Inside a fluid-filled rolling probe, this part aims six transducers, 12 mm in diameter and 12 long, at the rail. Measured from the fixed 28 mm axle's axis, the axle has a flat 11.5 mm up, 44.6 mm long, with two M5 threads 24 mm apart. The tyre's inside has a radius of 86 mm, hubs begin 35 mm each side of the middle, and the rail lies 88 mm down at first touch and 82 mm in work. Beams in the rail: one straight down, three at 70° forward side by side, one at 37° backward, one at 50° across. Sound runs at 1,660 m/s in the fluid, and at 3,230 (slanted) or 5,900 m/s (straight) in the rail, which is 180 mm high; its foot echo must return before the surface echo repeats. Bubbles must not lodge on the faces; the probe is bled with its axle upright. A 4 x 30 mm thermometer goes in too. All leads enter the axle by an 8 mm hole in its top, 28 mm from the middle, at the end away from the 50° seat. Jolts of 3 g; 48 a year.

Six seats in four directions would take many milling set-ups, and 48 a year don't pay for a mould. So it is printed in PA12, and the seats are reamed to 12.1 mm in a jig that locates on the face for the axle's flat.

Refraction sets the leans: sin(lean) = sin(beam) x 1,660/3,230, which gives 28.9° for 70°, 18.0° for 37° and 23.2° for 50°.

The straight transducer sits 60 mm from the first contact, so 54 mm in work. It needs more than 180 x 1,660/5,900 = 51 mm for the foot echo to come first.

The three 70° seats are 14 mm apart, with 1.9 mm of wall between them, and fit a body 44 mm wide, which the flat just takes. All faces lie flush, but their shape alone doesn't keep bubbles off. In work the straight face is level, and the 70° and 37° faces rise into corners 3 mm from their transducers, open only at the ends. Air left in the probe can lodge there and mask a beam. So it must be bled with its axle upright, which stands these corners on end, and rocked until no more air comes, for a bubble can also sit under the neck of the 50° seat.

The body is open on one side to slide onto the axle. A PA12 print can be 0.3 mm out, so a slot 25.6 mm high might not go onto 25.5 mm of axle. It is therefore 26 mm high, with its floor 14.5 mm below the axis, which leaves at least 0.2 mm of play. Two M5 screws hold its 6 mm roof on the flat. A 4.1 mm bore, drilled out after printing, takes the thermometer.

The part in FreeCAD (millimetres):

```python
"""Transducer holder. Slides onto the axle's flat from the side. Each transducer lies flush in an open face.

The origin is on the axle's axis, in the middle of the probe; y is up, and z runs along the axle."""

import math
import FreeCAD as App
import Part
from FreeCAD import Vector

X, Y, Z = Vector(1, 0, 0), Vector(0, 1, 0), Vector(0, 0, 1)
BOTH = (-1, 1)
CLEAR = {3: 3.4, 4: 4.5, 5: 5.5, 6: 6.6, 8: 9, 10: 10.5, 12: 12.5}
PROBE_R = 88
SEAL_D = 28
HOLDER_V = 22
HOLDER_FLAT = 11.5
HOLDER_ROOF = 6
HOLDER_JAW = 10
HOLDER_PLAY = 0.5  # under the axle, for a PA12 print can be 0.3 out
HOLDER_SCREW_V = 12
LEAD_WAY = ((0, 13), (-22, -17))
CRYSTAL_D, CRYSTAL_L, CRYSTAL_PLAY, CRYSTAL_PAD, CRYSTAL_PITCH = 12, 12, 0.1, 9, 14
FLUID_SPEED, SHEAR_SPEED = 1660, 3230  # m/s of sound in water with 40 % glycol, and of shear waves in the rail
LEAN = {beam: round(math.degrees(math.asin(math.sin(math.radians(beam)) * FLUID_SPEED / SHEAR_SPEED)), 1) for beam in (37, 50, 70)}
SEATS = {"70": [(LEAN[70], 0, 104, k * CRYSTAL_PITCH) for k in (-1, 0, 1)], "37": [(-LEAN[37], 0, 121, 0)],
         "50": [(0, LEAN[50], 45, 0)], "0": [(0, 0, 60, 0)]}
THERMOMETER_D = 4
THERMOMETER_AT = (31, 11.5)


def polar(radius, angle):
    return radius * math.cos(math.radians(angle)), radius * math.sin(math.radians(angle))


def outline(points):
    """A face through corners (x, y), or (x, y, radius) where they are rounded."""
    corners = []
    for before, point, after in zip(points[-1:] + points[:-1], points, points[1:] + points[:1]):
        corner = Vector(*point[:2])
        if len(point) == 2:
            corners.append([corner])
            continue
        radius = point[2]
        back = (Vector(*before[:2]) - corner).normalize()
        ahead = (Vector(*after[:2]) - corner).normalize()
        half = back.getAngle(ahead) / 2
        reach = radius / math.tan(half)
        middle = corner + (back + ahead).normalize() * (radius / math.sin(half) - radius)
        corners.append([corner + back * reach, middle, corner + ahead * reach])
    edges = []
    for corner, following in zip(corners, corners[1:] + corners[:1]):
        if len(corner) == 3:
            edges.append(Part.Arc(*corner).toShape())
        edges.append(Part.LineSegment(corner[-1], following[0]).toShape())
    return Part.Face(Part.Wire(edges))


def slab(points, half):
    """An outline made solid to both sides of the xy plane."""
    return outline(points).translated(Z * -half).extrude(Z * (2 * half))


def brick(x, y, z):
    """A block between two values on each axis."""
    return Part.makeBox(abs(x[1] - x[0]), abs(y[1] - y[0]), abs(z[1] - z[0]), Vector(min(x), min(y), min(z)))


HOLDER_SCREWS = [Vector(0, HOLDER_FLAT, k * HOLDER_SCREW_V) for k in BOTH]
THERMOMETER_SEAT = Vector(*THERMOMETER_AT, -HOLDER_V)


def seat(along, across, path, v):
    """The middle and direction of the face of a transducer that looks at the point where the tyre meets the rail."""
    lean = App.Rotation(X, across) * App.Rotation(Z, -along)
    up = lean.multVec(Y)
    return Vector(0, -PROBE_R, v) + up * path, up


def pad(lean, path):
    """The corners of the block round a seat, in the plane of its lean: inner and outer at the face, then outer and inner at the back."""
    along, across = Vector(*polar(1, 90 - lean)), Vector(*polar(math.copysign(CRYSTAL_PAD, lean), -lean))
    spots = (along * (path + back) + across * side - Y * PROBE_R for back, side in ((0, -1), (0, 1), (CRYSTAL_L, 1), (CRYSTAL_L, -1)))
    return [(spot.x, spot.y) for spot in spots]


steep, shallow, side, straight = (SEATS[beam][0] for beam in ("70", "37", "50", "0"))
r, roof, floor = SEAL_D / 2 + 0.1, HOLDER_FLAT + HOLDER_ROOF, straight[2] - PROBE_R
bottom = -SEAL_D / 2 - HOLDER_PLAY  # of the slot for the axle
ear = pad(side[1], side[2])

body = slab([(-HOLDER_JAW, floor), (2 * HOLDER_JAW, floor, 3), (2 * r, 4, 3), *pad(steep[0], steep[2]), (2 * r, roof),
             (-r, roof, 6), *pad(shallow[0], shallow[2])[::-1], (-2 * HOLDER_JAW, HOLDER_FLAT), (r, HOLDER_FLAT), (r, bottom),
             (-HOLDER_JAW, bottom)], HOLDER_V)
ear_block = slab([*ear, (ear[3][0], floor), (ear[0][0], floor)], CRYSTAL_PAD).rotated(Vector(0, 0, 0), Y, -90)
part = body.fuse(ear_block).removeSplitter()

cuts = [Part.makeCylinder((CRYSTAL_D + CRYSTAL_PLAY) / 2, CRYSTAL_L + 3, *seat(*s)) for seats in SEATS.values() for s in seats]
cuts += [Part.makeCylinder(CLEAR[5] / 2, HOLDER_ROOF, place, Y) for place in HOLDER_SCREWS]
cuts.append(Part.makeCylinder((THERMOMETER_D + CRYSTAL_PLAY) / 2, 2 * HOLDER_V, THERMOMETER_SEAT, Z))
cuts.append(brick(*LEAD_WAY, (-HOLDER_V, HOLDER_V)))  # way of the leads of the straight and 50 degree transducers

result = part.cut(cuts).removeSplitter()
Part.show(result)
```
